This plate closes the far end of a screw-driven slide, supports the ends of its screw and two guide shafts, and stops the carriage.

Datum: screw axis, at the plate's inner face.
- Base end face: 80 mm wide, from 40 to 20 mm below the axis, with M5 threads at x = ±10 and ±30, 30 mm below it.
- Shafts: 12 mm g6 at x = ±28, level with the axis, entering 5 mm.
- Screw bearing: 22 mm outside, 6 mm wide, starting 0.5 mm in. Its circlip, 16.2 mm across, ends 7.5 mm in, and the 10 mm journal ends 8.5 mm in. Screw and shafts must be free to grow 0.1 mm.
- The carriage can press outward with 1,000 N, up to 13 mm above the axis.

Fixtures sweep past 18 mm above the axis. The machine bed lies 40 mm below it and must not be touched. We build 2,000 a year.

Three bores must match the shafts and screw, so I mill the plate from 6061-T6 bar and bore all three seats in one set-up.

It is 80 × 55.5 × 10 mm. It ends 0.5 mm above the machine bed and 2 mm below the fixtures. The bearing seat is 22 mm across and 8.5 mm deep, which leaves 1 mm behind the circlip for growth. A 12 mm hole through its floor clears the journal's end. The shaft sockets are 5.5 mm deep for 5 mm of shaft.

The stop load bends the plate where it leaves the base: 1,000 N × 33 mm on an 80 × 10 mm section is 25 MPa. It also levers on the four M5 screws, about 1.4 kN each. Their heads sit in 5.5 mm counterbores, with 4.5 mm of plate under them. Black anodising finishes it.

The model, in FreeCAD:

```python
"""End plate. z = 0 is the inner face."""

import FreeCAD as App
import Part
from FreeCAD import Vector

WIDTH = 80  # base, plates and carriage
AXIS_HEIGHT = 40  # screw and guide shafts, above the floor
CORNER = 1  # radius at the corners of plates and carriage
EDGE = 0.4  # their broken edges
LEAD_IN = 0.5  # chamfer at bores and shaft ends
CLEARANCE = {3: 3.4, 4: 4.5, 5: 5.5}
PLATE_T = 10  # thickness
END_PLATE_TOP = 56  # above the floor
PLATE_LIFT = 0.5  # the plate ends above the floor, so that only the base bears on the machine bed
PLATE_SCREW = 5
PLATE_CBORE_D, PLATE_CBORE_DEPTH = 9.5, 5.5
END_HOLE_D = 12  # in the end plate, on the screw's axis
FLOAT_SEAT_DEPTH = 8.5
CELL = 20
CELLS_X = [(k - 1.5) * CELL for k in range(4)]
CORE_POINTS = [(x, CELL / 2 - AXIS_HEIGHT) for x in CELLS_X]  # the base's M5 threads, seen from the screw's axis
SHAFT_D, SHAFT_PITCH = 12, 56
SOCKET_DEPTH = 5
SOCKET_ROOM = 0.5  # behind the shaft in the end plate
SHAFT_POINTS = [(-SHAFT_PITCH / 2, 0), (SHAFT_PITCH / 2, 0)]
BEARING_6900 = (10, 22, 6, 13.8, 19)  # at the far end
SEAT_D = BEARING_6900[1]


def turned(*profile):
    """A solid of revolution about z, from (diameter, z) corners."""
    points = [Vector(d / 2, 0, z) for d, z in profile]
    face = Part.Face(Part.makePolygon(points + points[:1]))
    return face.revolve(Vector(0, 0, 0), Vector(0, 0, 1), 360)


def bore(d, depth, lead_in=LEAD_IN):
    """The room of a flat-bottomed bore with a chamfered mouth, from z = 0 downward."""
    return turned((0, 0), (d + 2 * lead_in, 0), (d, -lead_in), (d, -depth), (0, -depth))


def underside(z=0):
    """A placement on a face that looks toward -z."""
    return App.Placement(Vector(0, 0, z), App.Rotation(Vector(1, 0, 0), 180))


def plate_blank(bottom, top, thickness):
    """A plate of the stage's width between two heights above the floor, with the screw's axis as origin."""
    plate = Part.makeBox(WIDTH, top - bottom, thickness, Vector(-WIDTH / 2, bottom - AXIS_HEIGHT, 0))
    upright = [e for e in plate.Edges if abs(e.CenterOfMass.z - thickness / 2) < 1e-6]
    plate = plate.makeFillet(CORNER, upright)
    rims = [e for e in plate.Edges if min(abs(e.CenterOfMass.z), abs(e.CenterOfMass.z - thickness)) < 1e-6]
    return plate.makeChamfer(EDGE, rims)


plate = plate_blank(PLATE_LIFT, END_PLATE_TOP, PLATE_T)

plate = plate.cut(bore(SEAT_D, FLOAT_SEAT_DEPTH).transformed(underside().toMatrix()))
socket = bore(SHAFT_D, SOCKET_DEPTH + SOCKET_ROOM).transformed(underside().toMatrix())
for x, y in SHAFT_POINTS:
    plate = plate.cut(socket.translated(Vector(x, y, 0)))

plate = plate.cut(bore(END_HOLE_D, PLATE_T, EDGE).translated(Vector(0, 0, PLATE_T)))
for x, y in CORE_POINTS:
    plate = plate.cut(Part.makeCylinder(CLEARANCE[PLATE_SCREW] / 2, PLATE_T, Vector(x, y, 0)))
    plate = plate.cut(
        Part.makeCylinder(PLATE_CBORE_D / 2, PLATE_CBORE_DEPTH, Vector(x, y, PLATE_T - PLATE_CBORE_DEPTH))
    )

result = plate.removeSplitter()
Part.show(result)
```
